Keep a small rail carriage from running off its rail, and set where it halts.

The rail lies on an upright aluminium base, 32 wide. Let x 0 be the base's face, with the rail on the negative side, y the distance from the rail's centre line and z the height from the base's foot. The rail ends at z 60.2 and the base at z 76. M3 threads pass through the base at y ±7, z 70.5.

The carriage, an MGN9C block with plastic end caps, is 20 wide and occupies x −9.2 to −1.2. Its leading face must halt at z 60.5, before the air cylinder behind it reaches its own end. An aluminium shuttle 28 wide is screwed to the carriage and occupies x −30 to −8.4, its leading face 1.5 behind the carriage's. The cylinder pushes with 25 N at 100 mm/s. We need 800 of these parts a year, for dry indoor use.

The halt is set by a face, so the part is an angle milled from 6061 with that face and its seat cut together.

A wall 14 high stands across the rail's end and halts the shuttle, not the carriage. A plain wall 8 high at z 60.5 would strike the carriage's plastic end cap, which holds the ball return and must not serve as a stop. So beyond x −9.5 the wall's face comes forward to z 59, where it meets the shuttle as the carriage's leading face reaches z 60.5. Below that, wall and foot begin at z 61, 0.5 clear of the cap and 0.8 mm clear of the rail.

Taking the push at the tip, the wall's root above the 3 mm foot, 3.5 thick, bends with 25 × 11 = 275 N mm. Over 32 mm of width that is 275/(32 × 3.5²/6) = 4.2 MPa, so the wall could be thinner, but nothing is gained by it.

The foot runs on to the base's end and takes two M3 screws in 3.4 mm holes. It is as wide as the base, so their edges line up for assembly by eye. Nickel plating finishes it.

The part in FreeCAD (millimetres):

```python
"""End stop."""

import FreeCAD as App
import Part
from FreeCAD import Vector

CLEAR = {2: 2.4, 3: 3.4, 4: 4.5, 5: 5.5}
RIGHT = Vector(1, 0, 0)
SPARE = 0.5  # of the index cylinder's stroke beyond each stop
BASE_WIDTH = 32
BASE_L = 76
INDEX_STROKE = 25
INDEX_TRAVEL = INDEX_STROKE - 2 * SPARE
SLIDER_W = 7.5
SLIDER_L = 29
SHUTTLE_W = 35  # the shuttle's leading face, before its travel
CAP_GAP = 0.5  # the carriage's plastic end cap must not strike the stop
END_STOP_W, END_STOP_H, END_STOP_T, END_FOOT_T = SLIDER_W + SLIDER_L + INDEX_TRAVEL + CAP_GAP, 14, 3.5, 3
END_LIP = 9.5  # from here up the wall comes forward to the shuttle
END_SCREWS = [(-7, 70.5), (7, 70.5)]


def drill(shape, mouths, d, depth, out):
    """Cut holes from their mouths; out points away from the work."""
    return shape.cut([Part.makeCylinder(d / 2, depth, p, -out) for p in mouths])


def block(x, y, z):
    corner = Vector(min(x), min(y), min(z))
    return Part.makeBox(abs(x[1] - x[0]), abs(y[1] - y[0]), abs(z[1] - z[0]), corner)


def both(size, middle=0):
    return middle - size / 2, middle + size / 2


foot = block((-END_FOOT_T, 0), both(BASE_WIDTH), (END_STOP_W, BASE_L))
wall = block((-END_STOP_H, 0), both(BASE_WIDTH), (END_STOP_W, END_STOP_W + END_STOP_T))
lip = block((-END_STOP_H, -END_LIP), both(BASE_WIDTH), (SHUTTLE_W + INDEX_TRAVEL, END_STOP_W + END_STOP_T))
stop = foot.multiFuse([wall, lip]).removeSplitter()
stop = drill(stop, [Vector(0, v, w) for v, w in END_SCREWS], CLEAR[3], END_FOOT_T, RIGHT)

result = stop
Part.show(result)
```
